Two of these, half a turn apart on a 9.02 mm wooden shaft, take turns to lift an automaton's nodding head and to turn it by friction, so 3,000 a year are needed. The head's vertical rod stands over the shaft and ends in a flat wooden disc, whose underside must move smoothly between 15 and 20.5 mm above the shaft's axis with the shaft turning either way; each cam is centred 11 mm along the shaft from the rod's axis, in a space that runs from 6 to 20.75 mm. Someone may press on the head with 30 N, all of it on one cam, and each cam must go on at one repeatable angle and come off for repair.

A plain circle does the lifting: 30 mm across and bored 5.5 mm off centre, it carries the disc from 15 to 20.5 mm and has no step to catch in either direction. The bore is 9.1 mm, an easy slide on the shaft.

A 1.7 x 10 mm screw enters from the thin side into a pilot in the shaft, which fixes the angle. The other cam carries the disc while this side is up, so the disc never runs over the screw. Its head still sits about 0.6 mm below the rim. The width of 7.5 mm leaves 2 mm of wood on each side of the 3.5 mm screw hole.

The cam is turned from walnut bar, then bored and drilled. Its rim stays free of oil, because friction turns the head. The bar gives an end-grain slice that can split; I accept that for simple turning.

The model, in CadQuery:

```python
"""Cam."""

import cadquery as cq

EASE = 0.5  # sanded edges
SHAFT_BORE = 9.1
CAM_D, THROW = 30, 5.5
CAM_W = 7.5
LOCK_SEAT = 7.5
LOCK_BORE = 3.5
LOCK_CLEAR = 1.8
UPPER_D = 40


def lock_hole(plane):
    """The seat of a hub's screw; the plane lies on the shaft's axis and looks at the head."""
    clear = cq.Workplane(plane).circle(LOCK_CLEAR / 2).extrude(LOCK_SEAT)
    head = cq.Workplane(plane).workplane(offset=LOCK_SEAT).circle(LOCK_BORE / 2).extrude(UPPER_D)
    return clear.union(head)


def wheel(diameter, width):
    """A disc about z = 0."""
    return cq.Workplane("XY").cylinder(width, diameter / 2).edges("%CIRCLE").fillet(EASE)


CAM_BORE = (THROW, 0, 0)
blank = wheel(CAM_D, CAM_W)

result = (
    blank
    .faces(">Z").workplane(origin=CAM_BORE)
    .hole(SHAFT_BORE)
    .cut(lock_hole(cq.Plane.named("YZ", origin=CAM_BORE)))
)
```
